Floor brackets keep the base of an etching machine from shifting. Each bracket is screwed to one of these pads, on the front of the base's bottom rail. Datum: the point on the rail's front face, at half its height, where the pad is centred.
- Rail: level steel tube, 75 mm square with a 4 mm wall and corners rounded to 6 mm outside, which must not be pierced.
- Bracket: two M10 screws from the front, 25 mm left and right of the datum.
- The base's doors swing over the pad; their lower edge passes 40.5 mm above the datum.
- The machine's own feet carry its weight and keep it upright with the chamber door open.
- Dry room, painted surroundings.
- Two per machine, 20 a year.

The rail's 4 mm wall would give an M10 screw only 4 / 1.5 = 2.7 turns, and it has to stay whole. A 12 mm pad in front of it gives 8 turns, and the threads end at the tube.

The pad is a 100 mm length of S235 flat bar, 50 x 12 mm. Sawing, drilling and tapping are all the work it needs, which suits 20 a year, and the steel welds to the rail and is painted with it.

At 50 mm high it leaves 6.5 mm of the rail's flat face free above and below for the weld. The doors then pass 15.5 mm over its top edge. The threads lie 50 mm apart, each 25 mm from the nearest end and from both long edges.

The model, in CadQuery:

```python
"""Anchor pad. The origin is the datum on the rail's face; y points up, z out from the rail."""

import cadquery as cq

ANCHOR_PAD = (100, 50, 12)

length, wide, thick = ANCHOR_PAD

result = (
    cq.Workplane("XY")
    .box(length, wide, thick, centered=(True, True, False))
    .faces(">Z")
    .workplane(origin=(0, 0, thick))
    .polarArray(25, 0, 360, 2)
    .hole(10)
)
```
